Above the chain of a chip conveyor's level discharge end, a side piece has to carry the cover and keep chips on the belt. It runs 403 mm from the mouth, along the inner edge of a fixed shoulder that lies 94 mm from the belt's centreline. Taking the shoulder's top as datum, the cover's underside is 44 mm up; the cover is 226 mm wide and 2 mm thick, with M5 screws 107 mm from the centreline at 25, 195 and 365 mm from the mouth. Up to the sprocket shaft, about 130 mm from the mouth, the belt's pins pass 26 to 28 mm below the datum at 25 mm/s, and there the belt turns down; its upright wings stand 19 mm above the pins, with their inner faces 97 mm from the centreline. Chips and coolant strike the inside. The yearly need is 300.

The piece has two jobs, a chip lip below and a screw seat above, and one folded section does both. It is 3 mm S235, laser cut and bent once.

The web stands against the shoulder's inner edge, from 91 to 94 mm off the centreline, so it passes 3 mm inside the wings. It hangs 12 mm below the shoulder's top. Behind the sprocket shaft it laps the wings by 3 to 5 mm, and a chip has to climb over a wing to reach the chain. Ahead of the shaft the wings turn down and soon leave the lip, so that over the last 100 mm to the mouth it doesn't guard the chain.

At the top a flange folds outward, away from the chips, and ends flush with the cover at 113 mm. The three M5 holes are tapped in the flange itself: 3 mm gives nearly four turns, enough for a cover, and saves loose nuts over the chain.

The model, in CadQuery:

```python
"""Head riser far.

x runs away from the mouth, with 0 at the middle of the length. y = 0 is the shoulder's
inner edge, 94 from the belt's centreline, and +y points outward. z = 0 is the shoulder's top.
"""

import cadquery as cq

WALL = 3
M5 = 5
NECK_X = 403
OPENING = 182  # between the lips, which hang down inside the belt's wings
RISER_H, RISER_SKIRT, COVER_W = 44, 12, 226
COVER_SCREW_Y = 107
HEAD_SCREWS = (25, 195, 365)
RISER_Y = OPENING / 2 + WALL
FLANGE_W = COVER_W / 2 - RISER_Y


def riser_section(skirt):
    """A far riser above the shoulder, with the cover flange folded outward."""
    return (
        cq.Workplane("YZ")
        .moveTo(0, -skirt)
        .lineTo(0, RISER_H - 2 * WALL)
        .tangentArcPoint((WALL, WALL))
        .lineTo(FLANGE_W, RISER_H - WALL)
        .lineTo(FLANGE_W, RISER_H)
        .lineTo(WALL, RISER_H)
        .tangentArcPoint((-2 * WALL, -2 * WALL))
        .lineTo(-WALL, -skirt)
        .close()
    )


length = NECK_X
screws = HEAD_SCREWS

riser = (
    riser_section(RISER_SKIRT)
    .extrude(length / 2, both=True)
    .faces(">Z")
    .workplane(origin=(0, 0, RISER_H))
    .pushPoints([(x - length / 2, COVER_SCREW_Y - RISER_Y) for x in screws])
    .hole(M5, WALL)
)

result = riser
```
